Needed: 800 a year, two for each robot, one on either side of a fixed steel stop. When the robot's turret turns too far, a lug on its rim must land on something softer than steel.

Radii count from the turret's axis, heights from the turret's underside.

- Seat: a flat, upright steel face, from radius 165 to 190, whose top is at height 12. It may not be drilled.
- The turret's rim, radius 162, turns past just inside.
- Lug: a flat flank from radius 162 to 186, starting at height 0. At the moment of contact it must be 16 from the seat at radius 175, and it leans 12° to the seat, opening outward.
- Load: the drive's peak torque of 1,225 N m, held.
- Surroundings: grease, dust and some spatter.
- An owner replaces it together with the stop.

The flank arrives at 12° to the seat, so a square block would be hit on one edge. I cut the face at 12° instead: the block is 16 thick in the middle, 13.9 at the inner edge and 18.1 at the outer. It is a plain prism, so the same piece fits both sides of the stop.

Its 20 x 12 section fills what lug and seat share: radius 165 to 185, 3 clear of the rim, and height 0 to 12. The drive presses 1,225 / 0.175 = 7.0 kN on 240 mm², or 29 MPa. That is high for an elastomer, so I take a hard polyurethane of 95 Shore A, and the squash under a held load still has to be tested.

It is sawn from strip, which needs no mould. With no screw allowed, it is bonded to the seat. Nothing pulls it off, but the leaning flank also pushes it outward along the seat, with 7.0 kN x sin 12° = 1.5 kN. That is 6 MPa of shear on the bond, while 6.8 kN presses it on, and the test under a held load has to cover it too.

The model, in build123d:

```python
"""Buffer. Its face is cut at the angle at which the turret's lug meets it.

z = 0 is the face on the seat, and x points away from the turret's axis. The origin is at radius 175 and height 6, and y is upright.
"""

import math
from build123d import *

TRAVEL = {"J1": (-165, 165), "J2": (-150, 80), "J3": (-75, 125), "J4": (-170, 170), "J5": (-140, 115), "J6": (-220, 220), "E1": (-180, 180)}
OVERRUN = 3  # degrees from the end of a range to the buffer
J1_BUFFER = (20, 12, 16)
J1_BUFFER_ANGLE = 180 - TRAVEL["J1"][1] - OVERRUN

(width, height, thick), slope = J1_BUFFER, math.tan(math.radians(J1_BUFFER_ANGLE))
with BuildPart() as buffer:
    with BuildSketch(Plane.XZ):
        Polygon((-width / 2, 0), (width / 2, 0), (width / 2, thick + slope * width / 2), (-width / 2, thick - slope * width / 2), align=None)
    extrude(amount=height / 2, both=True)

result = buffer.part
```
